Plugs in a network switch sit too close together to be gripped at their sides. Design the grip by which one is unlatched and drawn out.
- It joins a stainless bridge plate, 0.5 mm thick and 11.4 mm wide over its legs. The legs go down to 3.6 mm below the plate's top.
- The plate has four 0.9 mm holes in a row at 2.1 mm pitch, 1.1 mm ahead of its rear edge. The plug's body ends 2.6 mm ahead of that edge.
- The cable runs back with its axis 5.3 mm below the plate's top, in a boot that is 5.4 mm across at the plug and ends 35.5 mm behind the plate.
- Neighbouring plugs: 14.25 mm pitch.
- Cabinet door: 78 mm behind the plate.
- Pull: 12.5 N, straight back, with a finger or a pinch.
- The cable must still be free to bend.
- 100,000 a year.

The grip has to reach past the boot and give way when the cable is moved, so it is a flexible strap of TPU, 0.8 mm thick. It is moulded straight onto the plate, which saves a joining step on 100,000 pieces.

Plastic covers both faces of the plate by 0.6 mm and runs through the four holes, which take the pull: 12.5 N over 2.5 mm² is 5 MPa. Ears wrap the legs as well.

The strap is 13.6 mm wide, inside the 14.25 mm pitch, and narrows to 9 mm. An oval window leaves about 1.8 mm on each side at the tightest place, so the strap sees 4 to 5 MPa.

It ends in a loop some 53 mm behind the plate, well past the boot and short of the door. A round bow rises to two horns, and a crossbar between them is the hold for finger or pinch. A saddle under the bar faces the cable.

CAD program (CadQuery, mm):

```python
"""Pull tab, about the middle of its front edge: x across, y back to the loop, z up from the strap's top face.

The plate's top lies at z = -0.6 and its rear edge at y = 2.2. The slider is the plate with its legs; it is
drawn in the plug's coordinates, where the tab's origin is (0, TAB_Y, TAB_Z), and then moved to the tab.
"""

from math import cos, radians, sin
import cadquery as cq

NOTCH_Y = 54.3  # a step in the top of the plug's body, 0.2 mm ahead of the plate
DRAFT = 1
SLIDER_T, SLIDER_R, SLIDER_X, SLIDER_Z = 0.5, 0.5, 5.7, 10.5
BRIDGE_Y = (NOTCH_Y + 0.2, 59.5)
EAR_CORE_Z = 6.9
KEY_HOLE_D, KEY_HOLES_X, KEY_HOLE_Y = 0.9, (-3.15, -1.05, 1.05, 3.15), 58.4  # the tab's plastic runs through
TAB_Y, TAB_Z = 57.3, 11.1
TAB_W, TAB_NECK, TAB_T, TAB_WAIST = 13.6, 9, 0.8, (14, 25)
ROOT_L, ROOT_T, EAR_T, EAR_H = 2.8, 1.7, 2.1, 4.8
WINDOW, WINDOW_Y = (4.2, 11.4), 14.4
LOOP_Y, LOOP_R, LOOP_L, LOOP_TILT, LOOP_D = 44.8, 6, 7.6, 17, 1.4
BAR_Y, BAR_Z, SHOULDER_X, SHOULDER_D, HORN_D, GRIP_D = 53.8, 0.4, 3.6, 1.5, 1.6, 2.2
SADDLE, SADDLE_R = (4.6, 1.3, 2.3), 0.5


def drafted(x, y, z, draft=DRAFT):
    """A block over the ranges x and y that narrows from z[0] to z[1]; one beside the middle comes with its mirror image."""
    root = cq.Plane(origin=(sum(x) / 2, sum(y) / 2, z[0]), xDir=(1, 0, 0), normal=(0, 0, z[1] - z[0]))
    block = cq.Workplane(root).rect(x[1] - x[0], y[1] - y[0]).extrude(abs(z[1] - z[0]), taper=draft)
    if x[0] > 0:
        block = block.mirror("YZ", union=True)
    return block


SLIDER_BEND = SLIDER_R + SLIDER_T


def arch(x, high, radius):
    """A block as long as the slider's bridge, from the ends of the legs up to high, with rounded shoulders."""
    return (
        cq.Workplane("XY", origin=(0, sum(BRIDGE_Y) / 2, EAR_CORE_Z))
        .box(2 * x, BRIDGE_Y[1] - BRIDGE_Y[0], high - EAR_CORE_Z, centered=(True, True, False))
        .edges("|Y and >Z")
        .fillet(radius)
    )


def make_slider():
    """The slider's bridge and legs, which the tab is moulded round."""
    key_holes = (
        cq.Workplane("XY", origin=(0, 0, SLIDER_Z - SLIDER_T / 2))
        .pushPoints([(at_x, KEY_HOLE_Y) for at_x in KEY_HOLES_X])
        .circle(KEY_HOLE_D / 2)
        .extrude(SLIDER_T, both=True)
    )
    return (
        arch(SLIDER_X, SLIDER_Z, SLIDER_BEND)
        .cut(arch(SLIDER_X - SLIDER_T, SLIDER_Z - SLIDER_T, SLIDER_R))
        .cut(key_holes)
    )


LOOP = cq.Plane(
    origin=(0, LOOP_Y, -TAB_T / 2),
    xDir=(1, 0, 0),
    normal=(0, -sin(radians(LOOP_TILT)), cos(radians(LOOP_TILT))),
)
HORN = LOOP.toWorldCoords((LOOP_R, LOOP_L))

wide, neck = TAB_W / 2, TAB_NECK / 2

# Strap with its window
strap = (
    cq.Workplane("XY")
    .moveTo(-wide, 0)
    .lineTo(wide, 0)
    .lineTo(wide, TAB_WAIST[0])
    .spline([(neck, TAB_WAIST[1])], tangents=[(0, 1), (0, 1)], includeCurrent=True)
    .lineTo(neck, LOOP_Y + LOOP_R)
    .lineTo(-neck, LOOP_Y + LOOP_R)
    .lineTo(-neck, TAB_WAIST[1])
    .spline([(-wide, TAB_WAIST[0])], tangents=[(0, -1), (0, -1)], includeCurrent=True)
    .close()
    .moveTo(0, WINDOW_Y)
    .ellipse(*WINDOW)
    .extrude(-TAB_T)
    .cut(cq.Workplane("XY", origin=(0, LOOP_Y + LOOP_R, 0)).circle(LOOP_R).extrude(-TAB_T))
)

# Root and ears, moulded round the slider
tab = (
    strap
    .union(drafted((-wide, wide), (0, ROOT_L), (-TAB_T, -ROOT_T)))
    .union(drafted((wide - EAR_T, wide), (0, ROOT_L), (-TAB_T, -EAR_H)))
    .cut(make_slider().translate((0, -TAB_Y, -TAB_Z)))
)

# Finger loop: a bow that rises to two horns, and a bar that dips to a saddle over the cable
bow_path = (
    cq.Workplane(LOOP)
    .moveTo(-LOOP_R, LOOP_L)
    .lineTo(-LOOP_R, LOOP_R)
    .threePointArc((0, 0), (LOOP_R, LOOP_R))
    .lineTo(LOOP_R, LOOP_L)
)
bow = (
    cq.Workplane(cq.Plane(origin=LOOP.toWorldCoords((-LOOP_R, LOOP_L)), normal=LOOP.yDir * -1))
    .circle(LOOP_D / 2)
    .sweep(bow_path, transition="transformed")
)

shoulder = cq.Vector(SHOULDER_X, BAR_Y, BAR_Z)
grip = (
    cq.Workplane("XY", origin=(0, BAR_Y, BAR_Z))
    .moveTo(-SHOULDER_X, 0)
    .lineTo(SHOULDER_X, 0)
    .lineTo(SHOULDER_X, LOOP_D / 2)
    .threePointArc((0, GRIP_D / 2), (-SHOULDER_X, LOOP_D / 2))
    .close()
    .revolve(360, (0, 0, 0), (1, 0, 0))
)
arm = (
    cq.Workplane(cq.Plane(origin=shoulder, normal=HORN - shoulder))
    .circle(LOOP_D / 2)
    .extrude((HORN - shoulder).Length)
)
for place, size in ((shoulder, SHOULDER_D), (HORN, HORN_D)):
    arm = arm.union(cq.Workplane("XY", origin=place.toTuple()).sphere(size / 2))
bar = grip.union(arm).union(arm.mirror("YZ"))

saddle = (
    cq.Workplane("XY", origin=(0, BAR_Y, BAR_Z - SADDLE[2]))
    .box(*SADDLE, centered=(True, True, False))
    .edges()
    .fillet(SADDLE_R)
)

result = tab.union(bow).union(bar).union(saddle)
```
